Between a turning plastic wheel and the floor of a robot's chassis, suction must not leak. Design the ring that closes this gap.

Heights are from the groove's floor in the wheel's upper face. The groove lies between radii 40 and 43 and is 2 mm deep. The chassis floor is flat ABS at 5 mm. It is smooth from radius 43.5 to 49.3, with screw holes on both sides of that track.

Inside the ring the pressure is 2,800 Pa below the outside air in use, and 5,600 Pa for moments at rest. The wheel turns at 24 rpm in both directions. Friction comes straight off the drive, so keep the drag torque near 0.2 N m or less. The gap varies by a few tenths as the shaft's play is taken up. Water and mild cleaner reach the outside. The ring should be replaceable without tools once the wheel is off. 120,000 a year.

A low pressure, a gap that varies and a tight limit on drag call for a thin soft lip and no squeezed ring. Silicone stays supple in water and cleaner, and pressing suits a ring that parts along its lip.

The foot sits in the groove. Its free inner radius is 39.2 mm, so it is stretched by 2.1% over the groove's inner wall and stays put without glue. Its outside is 42 mm free. A free outside of 42.5 would reach 43.3 once stretched, and the groove's outer wall stands at 43. Fitted, the foot reaches 42.8 and leaves 0.2 mm of room to push it in by hand.

From there the lip leans outwards to radius 47. The outside air bears on its outer flank and presses it against the chassis, so it seals harder as suction rises. Its contact band is drawn at radius 46 to 47. The foot's stretch moves it out by up to 0.8 mm and the lip's bend by 0.4, to 48.2 at most, so it still runs on the smooth track clear of the holes.

Free, the lip stands 5.7 mm high against a gap of 5. This 0.7 mm of bend follows the play. It runs in silicone grease to limit drag. The drag, and any swelling by the grease, are still to be measured.

The model, in FreeCAD:

```python
"""Wheel seal, drawn free. The lip runs in silicone grease. It leans outwards, so that the outside air presses it on the chassis.

The groove's floor lies at z = 12, the chassis floor at z = 17.
"""

import FreeCAD as App
import Part
from FreeCAD import Vector

BOTTOM_Z = 17
WEB_Z = 12
SEAL_R, SEAL_LIP_R, SEAL_PRESS, SEAL_STRETCH = (40, 43), 47, 0.7, 0.021


def turned(points):
    """A solid of revolution from corners (r, z)."""
    corners = [Vector(r, 0, z) for r, z in points]
    face = Part.Face(Part.makePolygon(corners + corners[:1]))
    return face.revolve(Vector(0, 0, 0), Vector(0, 0, 1), 360)


# The stretch moves the foot's outside out by 0.8, which leaves 0.2 to the groove's outer wall
inner, outer, top = SEAL_R[0] * (1 - SEAL_STRETCH), SEAL_R[1] - 1, BOTTOM_Z + SEAL_PRESS
seal = turned([(inner, WEB_Z), (outer, WEB_Z), (outer, WEB_Z + 2.3), (SEAL_LIP_R, top - 0.8), (SEAL_LIP_R, top),
               (SEAL_LIP_R - 1, top), (inner + 1.4, WEB_Z + 2.6), (inner, WEB_Z + 2)])

result = seal
Part.show(result)
```
